This lid closes the dust bin of a floor robot, and the owner lifts the full bin out by it, about 0.3 kg. The bin's rim is z = 0. It is 128 mm wide from y = -6.5 to 52, then narrows to 92 mm at y = 72, with walls 1.8 mm thick. The front and rear walls have windows 14.6 mm wide at x = ±30, z = -4.3 to -2. A filter 55.4 mm wide, centred at x = -11, stands before the rear wall with its top at z = -5.6 and its front face at y = 57.1. Its top must be pushed to the rear, onto a soft gasket, and kept from rising. Ribs of an outer cover pass at z = 2.1. Suction reaches 20 kPa. Each year 60,000 are needed.

Only 2.1 mm is free above the rim, so nothing can stand up as a handle. I sink two finger cups, 22 x 24 mm and 10 mm deep, into the lid, and the owner pinches the bridge between them. The 24 mm lie along y, as a pinching thumb's breadth does: at about 20 mm broad, its round tip would sink only some 3 mm into a cup of 14 mm, and here it reaches the floor. The cups run from y = 23 to 47. Further forward they would crowd the dust, which comes in at the bin's front; behind them the filter's wedge begins at y = 55.

The lid is an ABS moulding with a 2 mm plate. Suction pulls it onto the rim: over a 77 mm span, about 0.52 x 0.02 x 77² / 2² = 15 MPa, which ABS carries. A spigot 5 mm deep runs round inside the bin's walls and also shuts the catch windows against leaks. Four barbs on it, 14 mm wide and 0.7 mm proud, snap into those windows; two slides form them.

The filter needs two touches. A rib 40 mm long ends 0.2 mm above its top. A wedge in front slides down its face as the lid closes and presses the top back onto the gasket.

The model, in FreeCAD:

```python
"""Bin lid. The bin's rim, z = 0 in the brief, lies at z = 69.5 here; x and y are the same."""

import math
import FreeCAD as App
import Part
from FreeCAD import Vector

DRAFT = 0.6
FILLET = 0.9
REAR_FLOOR = 19.5
BIN_HALF = 64
BIN_REAR_HALF = 46
BIN_Y = (-6.5, 13, 72)
BIN_CORNER_Y = 52
BIN_TOP = 69.5
FILTER_PORT = (-37, 15, 27, 61)
FILTER = (55.4, 42.6, 11.6)
FILTER_GAP = 1.4
LID_BARBS = (30, 14, 65.2, 67.5)


def mirrored(*points):
    """Each point, and its image on the other side of x = 0."""
    return [(side * p[0], *p[1:]) for p in points for side in (1, -1)]


def poly(points, z, r=0, inset=0):
    """A closed outline at level z, from counterclockwise corners of radius r, then moved in by the inset."""
    points = [Vector(p[0], p[1], z) for p in points]
    corners = []
    for before, p, after in zip(points[-1:] + points[:-1], points, points[1:] + points[:1]):
        n1 = Vector(before.y - p.y, p.x - before.x, 0).normalize()
        n2 = Vector(p.y - after.y, after.x - p.x, 0).normalize()
        inward = (n1 + n2) * (1 / (1 + n1.dot(n2)))
        if r:
            centre, radius = p + inward * r, r - inset
            middle = (n1 + n2).normalize()
            corners.append([centre - n1 * radius, centre - middle * radius, centre - n2 * radius])
        else:
            corners.append([p + inward * inset])
    edges = []
    for corner, following in zip(corners, corners[1:] + corners[:1]):
        if r:
            edges.append(Part.Arc(*corner).toShape())
        edges.append(Part.LineSegment(corner[-1], following[0]).toShape())
    return Part.Wire(edges)


def both(*points):
    """The corners of an outline that is symmetric about x = 0, from its half."""
    return [*points, *[(-p[0], p[1]) for p in points[::-1]]]


def box(w, h, at=(0, 0)):
    x, y = at
    return [(x - w / 2, y - h / 2), (x + w / 2, y - h / 2), (x + w / 2, y + h / 2), (x - w / 2, y + h / 2)]


def prism(points, start, end, r=0, draft=DRAFT):
    """The outline drawn from level start, where it has its size, to level end; its sides lean in by the draft."""
    inset = abs(end - start) * math.tan(math.radians(draft))
    return Part.makeLoft([poly(points, start, r), poly(points, end, r, inset)], True, True)


def prism_along_x(points, start, end):
    """An outline in (y, z), drawn from x = start to x = end."""
    wire = Part.makePolygon([Vector(start, y, z) for y, z in points + points[:1]])
    return Part.Face(wire).extrude(Vector(end - start, 0, 0))


def cupped(points, start, end, corner, r):
    """A prism whose far end is rounded all round."""
    solid = prism(points, start, end, corner)
    return solid.makeFillet(r, edges_at(solid, end))


def edges_at(shape, at):
    """The edges that lie at this level."""
    return [e for e in shape.Edges if all(abs(v.Z - at) < 1e-3 for v in e.Vertexes)]


def bin_plan(grow=0, front=BIN_Y[0]):
    return both((BIN_HALF + grow, front - grow), (BIN_HALF + grow, BIN_CORNER_Y + 0.4 * grow), (BIN_REAR_HALF + 0.45 * grow, BIN_Y[2] + grow))


def filter_front(z):
    """Where the filter's front lies at this height, as it leans with the bin's rear wall."""
    return BIN_Y[2] - 1.8 - (BIN_TOP - z) * math.tan(math.radians(DRAFT)) - FILTER_GAP - FILTER[2]


lid = Part.Face(poly(bin_plan(), BIN_TOP, 4)).extrude(Vector(0, 0, 2))

# the spigot also shuts the catches' windows
spigot = prism(bin_plan(-1.85), BIN_TOP, BIN_TOP - 5, 4 - 1.85)
spigot = spigot.cut(prism(bin_plan(-3.3), BIN_TOP, BIN_TOP - 5, 4 - 3.3, -DRAFT))
lid = lid.fuse(spigot).removeSplitter()

x, wide, low, high = LID_BARBS
barbs = []
for y, way in ((BIN_Y[0] + 1.95, -1), (BIN_Y[2] - 1.95, 1)):
    barb = [(y, low + 0.1), (y + way * 0.75, high - 0.9), (y + way * 0.75, high - 0.6), (y, high + 0.1)]
    barbs += [prism_along_x(barb, side * x - wide / 2, side * x + wide / 2) for side in (1, -1)]
lid = lid.fuse(barbs).removeSplitter()

grips = mirrored((22, 35))  # cups for thumb and finger, whose breadth lies along y
lid = lid.fuse([cupped(box(25.6, 27.6, at), BIN_TOP, BIN_TOP - 10, 5.8, FILLET + 1.8) for at in grips]).removeSplitter()
roots = [e for e in edges_at(lid, BIN_TOP)
         if min(math.dist((e.CenterOfMass.x, e.CenterOfMass.y), at) for at in grips) < 18]
lid = lid.makeFillet(FILLET, roots)
lid = lid.cut([cupped(box(22, 24, at), BIN_TOP + 2, BIN_TOP - 8.2, 4, FILLET) for at in grips])

lid = lid.fuse(prism(box(40, 1.6, (-11, 63.5)), BIN_TOP, 64.1)).removeSplitter()  # holds the filter down

z = REAR_FLOOR + 1.8 + FILTER[1]
y = filter_front(z)
wedge = [(y + 0.06, BIN_TOP), (y - 0.02, z - 2), (y - 1.2, z - 4.5), (y - 1.8, z - 4.5), (y - 1.9, BIN_TOP)]  # presses the filter's top onto its gasket
wedge = prism_along_x(wedge, -BIN_HALF, BIN_HALF)
wedge = wedge.common(prism(box(40, 10, (sum(FILTER_PORT[:2]) / 2, y)), BIN_TOP, z - 5))
lid = lid.fuse(wedge).removeSplitter()
roots = [e for e in edges_at(lid, BIN_TOP) if e.Length > 30 and y - 2 < e.CenterOfMass.y < y + 1]
lid = lid.makeFillet(FILLET, roots)

result = lid
Part.show(result)
```
